A drone's flight board carries its motion sensor, which gear noise can blind. Four mounts hold the board; design one. Datum: the deck it stands on, z = 0.

- It goes over a plastic post, 2.9 mm across at the top, 3.1 mm at the deck and 5.8 mm high. A screw with a 4.6 mm head is driven into the post and seats on its top.
- The board is 0.8 mm thick and has a 4.4 mm hole for it. Solder tails need at least 3 mm between deck and board.
- The board weighs about 10 g with its parts.
- The gears buzz at 3.4 to 4.4 kHz. Slow movements of the body must reach the sensor unaltered.
- It is pushed into the board by hand, before the board goes on its posts.
- Motors and sun warm the inside.
- Quantity: 400,000 a year.

Silicone keeps its softness when warm, so the filter stays the same through a flight. The piece is a grommet: a foot 3.6 mm high and 6.2 across, a 4.4 mm neck as long as the board is thick, and a 1.4 mm head. Those add up to 5.8 mm, the height of the post, so the screw head closes over the rubber without squeezing it.

With a modulus of about 1.5 MPa, a foot of 23 mm² and 3.6 mm gives some 10 N/mm. Four of them under 10 g resonate near 300 Hz. That is far below the gear noise and far above the drone's own movements; the real figure is to be tested.

The head is 5.6 mm across and tapers to 4.8. That is still 0.4 mm wider than the board's hole, so it doesn't find its own way in: fingers pinch the soft head and work it through, one edge first. A 3 mm bore slips over the post's top and grips its foot, which is 0.1 mm wider than the bore. The mould parts along the axis, round a loose pin, because the neck is undercut.

CAD program (CadQuery, mm):

```python
"""Soft mount."""

import cadquery as cq

MOUNT_POST_D = 3
MOUNT_NECK_D = 4.4
MOUNT_D = 6.2
MOUNT_FOOT = 3.6
MOUNT_HEAD = 1.4
BOARD = (66, 36, 0.8)

bore, waist, r, groove = MOUNT_POST_D / 2, MOUNT_NECK_D / 2, MOUNT_D / 2, MOUNT_FOOT + BOARD[2]
mount = (
    cq.Workplane("XZ")
    .polyline([
        (bore, 0), (r, 0), (r, MOUNT_FOOT), (waist, MOUNT_FOOT), (waist, groove), (r - 0.3, groove), (r - 0.3, groove + 0.5),
        (r - 0.7, groove + MOUNT_HEAD), (bore, groove + MOUNT_HEAD),
    ])
    .close()
    .revolve(360, (0, 0, 0), (0, 1, 0))
)

result = mount
```
